Both ends of a robot's carbon rod need a fitting that joins the tube to a ball socket. Take the ball's centre as datum, with the rod's axis through it. The tube, 19 mm outside and 16 mm inside, starts 71 mm away. The socket is an acetal ring, 24 mm in diameter and 8 mm deep, that opens square to the rod; the 20 mm ball reaches 10 mm deep behind its opening. The ball's stud comes from a bar of about 20 mm diameter whose end is 22 mm from the datum, and the rod leans up to 50° toward it. At 47 mm a 5 mm pin, square to both rod and socket, carries two spring links whose bushes need seats just under 24 mm apart. Rod loads reach about 500 N, the spring pulls 140 N, and every gram is accelerated. Yearly need: 2,400.

Low mass and one accurate piece from tube to socket point to 6061-T6, turned from both ends, then milled and anodised.

Round the ball it is a dome of 18 mm radius, which leaves at least 3.5 mm of metal round the plastic ring. A groove in the bore takes a barb on the ring, and a deeper 14 mm pocket clears the ball's pole.

The shank is 25 mm thick. Leaning 50° toward the stud it would hit the bar, so a scarf cuts it back to the rod's axis near the ball and runs out 42 mm away, before the pivot pin. Flats 23.6 mm apart seat the links' bushes.

A 25 mm spigot of 15.8 mm diameter goes into the tube and leaves 0.1 mm all round for glue. 500 N over 1,240 mm² is only 0.4 MPa. The spring bends the joint as well: 140 N at 47 mm from the ball is 6.6 N m, and over π × 7.9² × 25 = 4,900 mm³ that adds 1.3 MPa where it is worst. Structural epoxy holds well over 10 MPa in shear against these 1.7 MPa, so the length serves alignment more than strength. A 12 mm bore takes out weight and stops short of the pin hole.

CAD program (CadQuery, mm):

```python
"""Rod end. The ball's centre is the origin; the socket opens toward +x, the tube lies along +z."""

import math
import cadquery as cq

DOME_R, SHANK_D, SHANK_L, SCARF, SCARF_FILLET = 18, 25, 71, (18, 42), 6
TUBE_BORE = 16
SPIGOT_L = 25
SPIGOT_BORE = 12
BOND_GAP = 0.1
LINER_D = 24
LINER_L = 8
POLE_D = 14
POLE_DEPTH = 11
BARB_GROOVE = (24.8, 1.2, 1.5)
PIVOT_AT = 47
PIVOT_D = 5
PIVOT_PRESS = 0.03
FLATS_AF, FLATS_L, FLATS_RUN_OUT = 23.6, 12, 5  # the seats of the spring links' bushes


def turned(*profile):
    """The solid of revolution about z of (radius, z) points."""
    return cq.Workplane("XZ").polyline(profile).close().revolve(360, (0, 0), (0, 1))


SPIGOT_D, SPIGOT_END, SPIGOT_DEPTH = TUBE_BORE - 2 * BOND_GAP, SHANK_L + SPIGOT_L, 36


def rod_shank_profile():
    r, spigot = SHANK_D / 2, SPIGOT_D / 2
    return [(0, 0), (r, 0), (r, SHANK_L - 0.5), (r - 0.5, SHANK_L), (spigot, SHANK_L), (spigot, SPIGOT_END - 1), (spigot - 0.6, SPIGOT_END), (0, SPIGOT_END)]


r = SHANK_D / 2
body = cq.Workplane("XY").sphere(DOME_R).union(turned(*rod_shank_profile()))

# the scarf lets the rod lean toward the ball stud
scarf = (
    cq.Workplane("XZ")
    .polyline([(0, -DOME_R - 1), (0, SCARF[0]), (2 * r, 2 * SCARF[1] - SCARF[0]), (2 * r, -DOME_R - 1)])
    .close()
    .extrude(DOME_R + 1, both=True)
    .edges(cq.selectors.NearestToPointSelector((0, 0, SCARF[0])))
    .fillet(SCARF_FILLET)
)
body = body.cut(scarf)

socket = turned(
    (0, 0),
    (LINER_D / 2 + 0.3, 0),
    (LINER_D / 2, -0.3),
    (LINER_D / 2, -LINER_L),
    (POLE_D / 2, -LINER_L),
    (POLE_D / 2, -POLE_DEPTH),
    (0, -POLE_DEPTH),
).rotate((0, 0, 0), (0, 1, 0), 90)
body = body.cut(socket)

groove, top, wide = BARB_GROOVE
body = body.cut(cq.Workplane("YZ", origin=(-top, 0, 0)).circle(groove / 2).extrude(-wide))

floor = SPIGOT_END - SPIGOT_DEPTH
body = body.cut(
    turned(
        (0, SPIGOT_END),
        (SPIGOT_BORE / 2, SPIGOT_END),
        (SPIGOT_BORE / 2, floor),
        (0, floor - SPIGOT_BORE / 2 * math.tan(math.radians(20))),
    )
)

flats = (
    cq.Workplane("YZ")
    .pushPoints([(side * (FLATS_AF / 2 + FLATS_RUN_OUT), PIVOT_AT) for side in (-1, 1)])
    .slot2D(FLATS_L + 2 * FLATS_RUN_OUT, 2 * FLATS_RUN_OUT, 90)
    .extrude(r, both=True)
)
pivot = (
    cq.Workplane("XZ", origin=(0, 0, PIVOT_AT))
    .circle((PIVOT_D - PIVOT_PRESS) / 2)
    .extrude(SHANK_D, both=True)
)

result = body.cut(flats).cut(pivot)
```
